- Closes one end of a small air tank that rides on a climbing robot; 3 a year.
- The tank's shell is stainless 304 tube, 88.9 mm outside with a 2 mm wall. The joint must be airtight for good.
- Pressure: 15 bar in use; a relief valve opens at 16.
- A pressure gauge with a 39 mm round case screws into the middle.
- Beside it goes a tube coupling with a 13 mm hexagon. Its collar must stay within a finger's reach.
- Both have G1/8 studs, 6 mm long.
- Rain outside, condensed water inside.

An airtight joint to a 304 tube means a weld, so the cap is 304 as well. It is turned from a sawn disc and hollowed on the mill.

A spigot of 84.4 mm, 3 mm long, drops into the 84.9 mm tube and centres the cap for welding. The outer edge is chamfered 0.8 mm at the joint. A hollow of 79.5 mm leaves a 4.7 mm rim there, closer to the 2 mm tube than a solid disc would be, so the two heat more evenly.

The floor is 6 mm. Taken as a freely supported disc at 16 bar it sees 1.24 × 1.6 × (39.75 / 6)² = 87 MPa, and about twice that, 174 MPa, at the edge of the middle port. That stays under the 205 MPa yield of 304; a 5 mm floor would reach 250. Six millimetres also takes the full length of the studs.

The second port sits 28 mm off centre, which leaves 8.5 mm from the gauge's case to the coupling's axis.

The part in FreeCAD (millimetres):

```python
"""Tank cap."""

import FreeCAD as App
import Part
from FreeCAD import Vector

G18 = 9.73
TANK_D = 88.9
TANK_WALL = 2
CAP_T, CAP_PORT = 8, 28
CAP_SPIGOT, CAP_HOLLOW_D, CAP_FLOOR = 3, 79.5, 6
LEAD_IN = 0.5


def spun(*outline):
    """A solid of revolution about z, from (radius, height) corners."""
    points = [Vector(r, 0, z) for r, z in outline]
    face = Part.Face(Part.makePolygon(points + points[:1]))
    return face.revolve(Vector(0, 0, 0), Vector(0, 0, 1), 360)


def tank_cap(*ports):
    r, spigot = TANK_D / 2, TANK_D / 2 - TANK_WALL - 0.25
    cap = spun((0, -CAP_SPIGOT), (spigot - LEAD_IN, -CAP_SPIGOT), (spigot, LEAD_IN - CAP_SPIGOT), (spigot, 0), (r - 0.8, 0), (r, 0.8),
               (r, CAP_T - 0.8), (r - 0.8, CAP_T), (0, CAP_T))
    cap = cap.cut(Part.makeCylinder(CAP_HOLLOW_D / 2, CAP_SPIGOT + CAP_T - CAP_FLOOR, Vector(0, 0, -CAP_SPIGOT)))
    for x, y in ports:
        cap = cap.cut(Part.makeCylinder(G18 / 2, CAP_SPIGOT + CAP_T, Vector(x, y, -CAP_SPIGOT)))
    return cap


result = tank_cap((0, 0), (-CAP_PORT, 0))
Part.show(result)
```
